When the robot's arm is taken off for service, its torch hose must hang somewhere safe. Please design a fixed point for it under the boom's tip, on a flat steel plate that faces down.

The hose and torch weigh about 10 kg and hang from a hook or strap, for which the opening should be 30 mm or more. Allow for a careless sideways tug of 1 kN. A cable plug close by reaches 70 mm below the plate, and the hanging hose must stay well under it. When the arm is back on, its control keeps it at least 320 mm below the plate at this spot, so stop short of that. There is 180 mm of free length on the plate. One a robot makes 40 a year.

The tug decides this piece, not the hose. It acts across the plate at the opening, so the lug is widest at its root: 160 mm at the foot, tapering to a round end of 84 mm.

The opening's middle is 248 mm below the plate. That brings the hose well under the plug, and the tip at 290 mm stays out of the arm's sweep. At the root, 1 kN x 248 mm on 160 x 20 mm gives 23 MPa. The 20 mm thickness also gives a strap a broad edge to lie on.

The hole is 36 mm, which leaves 24 mm of steel round it. S355 plate is laser-cut to the outline, hole included, and welded on along its foot. Nothing needs machining.

The model, in FreeCAD:

```python
"""Hose eye. Its foot, welded to the plate, lies on y = 0, and y points down from there."""

import math
import FreeCAD as App
import Part
from FreeCAD import Vector

foot = 160
high = 290

radius = 42

r0 = foot / 2
y1 = high - radius
angle = math.asin((r0 - radius) / y1)

# Right half of the outline: foot corner, middle of the short arc, both ends of the tangent
corner = Vector(r0, 0, 0)
mid = Vector(r0 * math.cos(angle / 2), r0 * math.sin(angle / 2), 0)
a = Vector(r0 * math.cos(angle), r0 * math.sin(angle), 0)
b = Vector(radius * math.cos(angle), y1 + radius * math.sin(angle), 0)

# Left half
corner_l, mid_l, a_l, b_l = [Vector(-p.x, p.y, 0) for p in (corner, mid, a, b)]

outline = Part.Wire([
    Part.LineSegment(corner_l, corner).toShape(),
    Part.Arc(corner, mid, a).toShape(),
    Part.LineSegment(a, b).toShape(),
    Part.Arc(b, Vector(0, high, 0), b_l).toShape(),
    Part.LineSegment(b_l, a_l).toShape(),
    Part.Arc(a_l, mid_l, corner_l).toShape(),
])
eye = Part.Face(outline).extrude(Vector(0, 0, 20))
eye = eye.cut(Part.makeCylinder(18, 20, Vector(0, high - radius, 0)))

result = eye
Part.show(result)
```
